The pawl of a ratchet hand tool rocks on this pin, between two hardened side plates.

Requirements:
- Pawl: bore Ø3.1 mm, 6 mm long; it swings through about 100° and must turn freely.
- Plates: 2.5 mm thick, inner faces 6.2 mm apart, with reamed Ø2.6 mm holes in line.
- Load: if the user squeezes at the wrong moment, the pawl pushes square to the pin with an estimated 4.9 kN, centred 0.8 mm to the rear of mid-gap.
- A plastic grip slides over the outer faces of the plates, so the pin may not stand proud of them.
- The plates are riveted together elsewhere after the pin is in; the pin should need no work of its own at assembly.
- Greased, indoors. 6,000 a year.

Shear decides the material. The load sits off centre, so the rear Ø2.56 mm end takes 4,900 x (3.1 + 0.8) / 6.2 = 3,080 N, and 3,080 / 5.15 mm² = 598 MPa. A soft rivet would give way, so the pin is cold headed from boron steel 23MnB4 and hardened to at least 1,300 MPa tensile, about 41 HRC. It then shears at about 0.6 x 1,300 = 780 MPa, 1.3 times the load.

Hardened ends can't be upset, and needn't be. The middle is Ø3 mm and 6.12 mm long, and its shoulders trap it between the plates with 0.08 mm of end play. The ends drop into the holes with 0.04 mm of play.

The pin is 10.8 mm long overall, though the plates measure 11.2 mm over their outer faces. At the full 11.2 mm, the end play would let either end stand 0.04 mm proud, under the grip. So each end is 0.2 mm shorter, and stays at least 0.16 mm below its face.

The pawl nearly fills the gap, so its load enters close to the plates and bends the pin little. That is still to be tested at full load.

The part in CadQuery (millimetres):

```python
"""Pawl pin."""

import cadquery as cq

T = 2.5
FRAME_Z = 3.1
FACE = FRAME_Z + T
PLAY = 0.04
PAWL_PIN_SHOULDER = 3
PAWL_PIN_END = 2.6
PAWL_PIN_BELOW = 0.2  # how far each end lies under the plate's face, more than the end play


def pawl_pin():
    """Its shoulders trap it between the frame plates."""
    r, end, z = PAWL_PIN_SHOULDER / 2, (PAWL_PIN_END - PLAY) / 2, FRAME_Z - PLAY
    return (
        cq.Workplane("XY")
        .circle(end)
        .extrude(FACE - PAWL_PIN_BELOW, both=True)
        .union(cq.Workplane("XY").circle(r).extrude(z, both=True))
    )


result = pawl_pin()
```
